A camera cradle tilts ±5° and must stay wherever the operator leaves it. It carries a brass sector of a 272-tooth wheel, module 0.5, 20° pressure angle, pitch radius 68, its teeth slanted to suit a right-handed thread. Design the shaft that drives it, 72.5 from the tilt axis.

Positions along the shaft count from the point under the tilt axis, minus toward the knob:

- bronze bearing block, bore 4, from −30 to −22; its inner face takes the thrust
- sintered bush, bore 4, from 16 to 24, behind a pocket wall at 14
- pocket between them, 11 wide
- wave washer, 0.5 high and 8 N, on the block's outer face, then a knob with a 4 mm bore 13 deep and an M3 set screw 8 from its inner face.

The sector pushes the shaft toward the knob with up to 15 N. Use is occasional and by finger.

Staying put decides the thread. At a centre distance of 72.5 mm the pitch radius is 4.5 mm. One start then has a lead angle of 3.2°, shallow enough to hold by friction; two starts would have 6.3° and might creep. One turn tilts the camera 1.3°.

The thread is Ø10 and 12 mm long, and clears the 11 mm pocket. On both sides the shaft drops to Ø6, below the thread's root, so the tool runs out freely. The journals are Ø3.96 for a running fit. The shoulder at −22 bears on the block, where the wave washer keeps it; the other stops 0.2 mm short of the pocket wall.

The knob's end is 12 mm long, with a flat 0.5 mm deep for the set screw. Stainless steel 303 turns cleanly and runs against brass and bronze. The thread is cut between collet and tailstock.

The model, in CadQuery:

```python
"""Worm. One start, right-handed."""

import math
import cadquery as cq

FLAT = 0.5
RUN = 0.04
JOURNAL_CHAMFER = 0.3
MODULE, PRESSURE_ANGLE, BACKLASH = 0.5, 20, 0.06
TILT_W = 60
WORM_R = 4.5
WORM_L = 12
WORM_SHAFT = 6
WORM_END_X = 14
WORM_BUSH = (4, 8, 8)
WORM_BUSH_X = WORM_END_X + 2  # the floor that the bush is pressed to
WORM_BLOCK_L = 8
WORM_STUB = 12
WORM_FLAT_L = 10
WORM_SHOULDERS = (WORM_BLOCK_L - TILT_W / 2, WORM_END_X - 0.2)
TILT_WAVE_FITTED = 0.5


def tooth_gap(middle=0):
    """Corners (along, depth) of a gap of the basic rack, from above the tips to the root."""
    half = math.pi * MODULE / 4 + BACKLASH / 2
    lean = math.tan(math.radians(PRESSURE_ANGLE))
    return [
        (middle + side * (half - depth * lean), depth)
        for side, depth in ((-1, -1.25 * MODULE), (-1, 1.25 * MODULE), (1, 1.25 * MODULE), (1, -1.25 * MODULE))
    ]


lead, tip, r, journal = math.pi * MODULE, WORM_R + MODULE, WORM_SHAFT / 2, (WORM_BUSH[0] - RUN) / 2
nose, (near, far), tail = -TILT_W / 2 - TILT_WAVE_FITTED - WORM_STUB, WORM_SHOULDERS, WORM_BUSH_X + WORM_BUSH[2]

groove = (
    cq.Workplane("XZ")
    .polyline([(WORM_R - depth, z) for z, depth in tooth_gap()])
    .close()
    .sweep(cq.Wire.makeHelix(lead, lead, WORM_R), isFrenet=True)
)

worm = (
    cq.Workplane("XZ")
    .polyline([
        (0, nose), (journal - JOURNAL_CHAMFER, nose), (journal, nose + JOURNAL_CHAMFER), (journal, near),
        (r, near), (r, -WORM_L / 2), (tip, -WORM_L / 2), (tip, WORM_L / 2), (r, WORM_L / 2), (r, far),
        (journal, far), (journal, tail - JOURNAL_CHAMFER), (journal - JOURNAL_CHAMFER, tail), (0, tail),
    ])
    .close()
    .revolve(360, (0, 0, 0), (0, 1, 0))
)

turns = math.ceil(WORM_L / 2 / lead) + 1
for k in range(-turns, turns - 1):
    worm = worm.cut(groove.translate((0, 0, (k + 0.5) * lead)))

flat_x = WORM_BUSH[0] / 2 - FLAT
worm = worm.cut(
    cq.Workplane("XY", origin=(flat_x, 0, nose))
    .box(r - flat_x, WORM_SHAFT, WORM_FLAT_L, centered=(False, True, False))
)

result = worm
```
